- Cover for a servo motor that stands upright on a robot's turning base, among spatter and knocks.
- Datum: the motor's axis and the machined pad under it.
- Motor: 80 mm square, 129 mm high. Its plug stands 17 mm out of the +y side, and a 10 mm lead leaves it downward.
- The lead runs out toward +x just above the pad, 51 mm to the +y side of the motor's middle, through a split rubber insert 16 mm wide and 18 mm high.
- The motor is already wired when the cover goes on from above.
- Room: x from -122 to +73 mm, y from -100 to +83 mm, 150 mm high.
- It carries no load but a knock or a hand.
- Number needed: 100 a year.

This cover gets knocked and sits over a warm motor, so I want metal, and at 100 a year a sand casting in A356 suits the closed box shape. Walls are 5 mm and the roof 7 mm. All sides have 2 degrees of draft, so pattern and core draw straight.

Inside it is 132 mm high, 3 mm over the motor. It is longer than the motor on the -x side. The outside is 139 mm high.

A 190 x 178 mm flange, 7.5 mm thick and spot-faced to 6 mm under the heads, takes four M6 screws at 170 x 158 mm, outside the walls where a key reaches them. Only the underside, the four screw spots and the lead's notch are machined.

The lead's opening is a notch, 16 x 18 mm, open at the bottom. A closed hole would mean unplugging the motor to thread the lead. With the notch the hood drops over it, and the rubber insert fills the gap.

The model, in build123d:

```python
"""Waist hood. Covers the waist motor.

The origin is the middle of the four screws, on the pad; the motor's axis stands at x = 25.5, y = 8.
"""

import functools
from collections import namedtuple
from build123d import *

CLEAR = {3: 3.4, 4: 4.5, 5: 5.5, 6: 6.6, 8: 9, 10: 11, 12: 13.5, 16: 17.5}  # ISO 273 medium
DRAFT = 2  # degrees, on castings
STOCK = 3  # machining stock on castings
Motor = namedtuple("Motor", "square plate pcd count screw pilot pilot_h shaft shaft_l key end_screw stator brake encoder")
SERVO_750 = Motor(80, 8, 90, 4, 5, 70, 3, 19, 35, 6, 5, 72, 35, 22)
Plug = namedtuple("Plug", "width length height lead")  # the motors' keyed angle plugs, whose hoods can be set in quarter turns
MAIN_PLUG = Plug(26, 36, 17, 10)
TURRET_TOP = 286
HOOD_Y = -8
HOOD = (168, 156)
HOOD_TOP = 425
HOOD_WALL = 5
HOOD_FLANGE, HOOD_SCREWS = (190, 178, 6), (170, 158)
HOOD_NOTCH = (16, 18)  # open below, so that the hood drops over the plugged motor's lead
WAYS = {"+X": (1, 0, 0), "-X": (-1, 0, 0), "+Y": (0, 1, 0), "-Y": (0, -1, 0), "+Z": (0, 0, 1), "-Z": (0, 0, -1)}
UP = (Align.CENTER, Align.CENTER, Align.MIN)
HERE, FLIP, CUT = Location(), Rot(180, 0, 0), Mode.SUBTRACT


def seat(x, y, z, way="+Z"):
    """A place on a face: its z looks out of the face, and on an upright face its y looks up."""
    across = {"+X": "+Y", "-X": "-Y", "+Y": "-X"}.get(way, "+X")
    return Plane((x, y, z), WAYS[across], WAYS[way]).location


def lift(z):
    return Pos(0, 0, z)


def grid(place, pitch):
    """The corners of a rectangle; two places if one side is 0."""
    return [place * Pos(x, y) for x in sorted({-pitch[0] / 2, pitch[0] / 2}) for y in sorted({-pitch[1] / 2, pitch[1] / 2})]


def many(places):
    return places if isinstance(places, list) else [places]


def outline(points, place=HERE):
    """A sketch through corners (u, v), or (u, v, radius) where they are rounded."""
    with BuildSketch(place) as sketch:
        area = sum(a[0] * b[1] - a[1] * b[0] for a, b in zip(points, points[1:] + points[:1]))
        Polygon(*[p[:2] for p in points[:: 1 if area > 0 else -1]], align=None)
        for u, v, radius in (p for p in points if len(p) > 2 and p[2]):
            fillet(sketch.vertices().sort_by_distance((u, v, 0))[0], radius)
    return sketch.sketch


def oblong(u0, u1, v0, v1, radius=0, place=HERE):
    return outline([(u0, v0, radius), (u1, v0, radius), (u1, v1, radius), (u0, v1, radius)], place)


def slab(u0, u1, v0, v1, z0, z1, radius=0, place=HERE, mode=Mode.ADD, taper=0):
    extrude(oblong(u0, u1, v0, v1, radius, place * lift(z0)), z1 - z0, taper=taper, mode=mode)


def plate(size, z0, z1, radius=0, place=HERE, mode=Mode.ADD, taper=0):
    slab(-size[0] / 2, size[0] / 2, -size[1] / 2, size[1] / 2, z0, z1, radius, place, mode, taper)


def rod(d, z0, z1, places=HERE, mode=Mode.ADD):
    with Locations(*[place * lift(z0) for place in many(places)]):
        Cylinder(d / 2, z1 - z0, align=UP, mode=mode)


def drill(places, d, depth):
    rod(d, -depth, 0, places, CUT)


def face_off(place, size=(900, 900)):
    """Takes a casting's stock off a face."""
    plate(size, 0, 4 * STOCK, place=place, mode=CUT)


def blend(casting, radius, where=lambda at: True):
    """Rounds a casting's inside corners."""
    solid, corners = casting.solids()[0], []
    faces = [(face, face.edges()) for face in solid.faces()]
    for edge in solid.edges():
        normals = [face.normal_at(edge @ 0.5) for face, edges in faces if any(map(edge.is_same, edges))]
        if len(normals) == 2 and edge.length > 1 and where(edge @ 0.5) and normals[0].get_angle(normals[1]) > 12:
            step = (normals[0] - normals[1]).normalized() * 0.2
            corners += [edge] * (solid.is_inside(edge @ 0.5 + step) and solid.is_inside(edge @ 0.5 - step))
    fillet(corners, radius)


@functools.cache
def hood_pattern():
    height = HOOD_TOP - TURRET_TOP
    with BuildPart() as hood:
        plate(HOOD, -STOCK, height, 34, taper=DRAFT)
        fillet(hood.faces().sort_by(Axis.Z)[-1].edges(), 10)
        plate(HOOD_FLANGE, -STOCK, HOOD_FLANGE[2] + 1.5, 10, taper=DRAFT)
        blend(hood, 4)
    return hood.part


def hood_room():
    with BuildPart() as room:
        plate([side - 2 * HOOD_WALL for side in HOOD], -STOCK, HOOD_TOP - TURRET_TOP - 7, 34 - HOOD_WALL, taper=DRAFT)
        fillet(room.faces().sort_by(Axis.Z)[-1].edges(), 6)
    return room.part


HOOD_PORT = seat(HOOD[0] / 2 - 5, SERVO_750.square / 2 + MAIN_PLUG.height - MAIN_PLUG.lead / 2 - 1 - HOOD_Y, HOOD_NOTCH[1] / 2, "+X")

with BuildPart() as hood:
    add(hood_pattern())
    add(hood_room(), mode=CUT)
    face_off(FLIP)
    screws = grid(lift(HOOD_FLANGE[2]), HOOD_SCREWS)
    rod(22, 0, STOCK, screws, CUT)
    drill(screws, CLEAR[6], HOOD_FLANGE[2])
    plate(HOOD_NOTCH, -20, 20, place=HOOD_PORT, mode=CUT)

result = hood.part
```
